- Closes the battery opening in the rear wall of a mower's electrical box, and keeps the batteries from sliding out.
- Datum: centre of the opening, which is 444 × 170.3 mm with 10 mm corner radii. A flat land 16 mm wide surrounds it.
- Ten M5 standoffs are 2.5 mm proud of the wall: at (±230, ±93.2), (±76.7, ±93.2) and (±230, 0).
- A foam gasket lies between hatch and land.
- Two 6 kg batteries press on it through foam pads, each 150 × 40 mm, side by side across the middle. On a kerb at 3 g that is 353 N.
- It must come off with a hand tool.
- Rain, dust and washing; 800 a year.

A flat plate is enough here, as standoffs all round set its distance from the wall. It covers opening and land: 476 × 202.3 mm, with 10 mm corners.

The batteries load it midway between the long rows of screws, 186 mm apart. Bending is 353 × 186 / 4 = 16.4 N m. Taken only over the 300 mm that the pads cover, 1.9 mm sheet sees about 91 MPa, which DC01 carries.

It is laser-cut with no folds. The ten holes are 5.8 mm for M5 screws, which leaves 0.4 mm all round for standoffs pressed into a welded wall.

The part in build123d (millimetres):

```python
"""Battery hatch."""

from build123d import *

LIGHT = 1.9
MEDIUM = 2.66
M5_CLEAR = 5.5
BOX_FLOOR = 224
FLOOR_Z = BOX_FLOOR + MEDIUM
HATCH_HALF, HATCH_TOP, HATCH_LAP, HATCH_CORNER = 222, 397, 16, 10  # the opening, and the land round it
HATCH_Z, HATCH_HEIGHT = (HATCH_TOP + FLOOR_Z) / 2, HATCH_TOP - FLOOR_Z
HATCH_SCREWS = [(u * (HATCH_HALF + HATCH_LAP / 2) / 3, HATCH_Z + v * (HATCH_HEIGHT + HATCH_LAP) / 2) for v in (-1, 0, 1) for u in (-3, -1, 1, 3) if v or abs(u) == 3]


def hatch_land(hole):
    """The land round the battery opening, with the holes of the hatch's screws; its y is the height above the ground."""
    with BuildSketch() as land:
        with Locations((0, HATCH_Z)):
            RectangleRounded(2 * (HATCH_HALF + HATCH_LAP), HATCH_HEIGHT + 2 * HATCH_LAP, HATCH_CORNER)
        with Locations(*HATCH_SCREWS):
            Circle(hole / 2, mode=Mode.SUBTRACT)
    return land.sketch


with BuildPart() as hatch:
    extrude(hatch_land(M5_CLEAR + 0.3), amount=LIGHT)

result = hatch.part
```
